Air cylinders leave us with two open M5 ports, and dirt must stay out until the customer connects the air. Please design a throwaway closure; we use 3,000 a year.

Taking the port's flat face as zero, the thread is 6 mm deep with crests at 4.2 mm diameter, and a drilling of 4.2 mm goes on behind it. The port's centre lies 6.5 mm above the cylinder's underside, and the closure shouldn't lift the unit off a bench. There is free space in front and to at least one side.

It has to stay in through packing and transport, come out with two fingers and no tool, and leave nothing behind in the thread. It never sees pressure.

Soft LDPE grips a thread without screwing and doesn't shed chips into it, so the plug simply pushes in. Its stem is 4 mm long and 4.5 mm thick at the head, 0.3 mm over the thread's crests. The tip narrows to 4 mm to find the hole.

The stem is hollow from the outside, with a wall of about 0.9 mm at the head, so it can squeeze inward. A closed floor of 0.8 mm keeps dirt out.

A 9 mm head covers the port and stays 2 mm above the bench. From it a tab, 5.6 mm wide, reaches 15 mm from the centre. The tab stands 0.4 mm off the port's face so that a fingernail gets under it, and three small ribs at its end give grip.

It is injection moulded in one piece. The parting lies at the tab's underside, and the core forms the hollow and the ribs.

The model, in CadQuery:

```python
"""Port plug. The head lies on the port's flat face at z = 0; the pull tab points along x."""

import cadquery as cq

LEAD_IN = 0.3
PLUG_D = 9
PLUG_T = 1.2
PLUG_STEM_L = 4
PLUG_STEM_D = 4.5  # tight on the 4.2 crests of the port's thread
PLUG_TIP_D = 4
PLUG_HOLLOW_D = 2.8
PLUG_WALL = 0.8
TAB_W = 5.6
TAB_L = 15
TAB_RIBS = 3
TAB_RIB_PITCH = 1.2
TAB_RIB_W = 0.7
TAB_RIB_H = 0.3


def half_section(corners):
    """Half section of a round piece about z, from its corners (diameter, z)."""
    return cq.Workplane("XZ").polyline([(d / 2, z) for d, z in corners]).close()


def stepped_hole(*corners):
    """The room of a hole under z = 0, from its corners (diameter, depth)."""
    floor = [(0, corners[-1][1])] if corners[-1][0] else []
    section = half_section([(d, -depth) for d, depth in [(0, 0), *corners, *floor]])
    return section.revolve(360, (0, 0), (0, 1))


def mouth(d, at=0, lead=LEAD_IN):
    """Corners of a chamfered mouth."""
    return [(d + 2 * lead, at), (d, at + lead)]


plug = (
    half_section([
        (0, -PLUG_STEM_L),
        (PLUG_TIP_D, -PLUG_STEM_L),
        (PLUG_STEM_D - 0.1, 1 - PLUG_STEM_L),
        (PLUG_STEM_D, 0),
        (PLUG_D, 0),
        (PLUG_D, PLUG_T),
        (0, PLUG_T),
    ])
    .revolve(360, (0, 0), (0, 1))
    .faces(">Z")
    .edges()
    .fillet(0.4)
)

tab = cq.Workplane("XY", origin=(0, 0, PLUG_T - PLUG_WALL)).box(
    TAB_L, TAB_W, PLUG_WALL, centered=(False, True, False)
)
ribs = (
    cq.Workplane("XY", origin=(0, 0, PLUG_T))
    .pushPoints([(TAB_L - (k + 0.5) * TAB_RIB_PITCH, 0) for k in range(TAB_RIBS)])
    .rect(TAB_RIB_W, TAB_W)
    .extrude(TAB_RIB_H)
)
hollow = stepped_hole(
    *mouth(PLUG_HOLLOW_D), (PLUG_HOLLOW_D - 0.4, PLUG_T + PLUG_STEM_L - PLUG_WALL)
).translate((0, 0, PLUG_T))

result = plug.union(tab).union(ribs).cut(hollow)
```
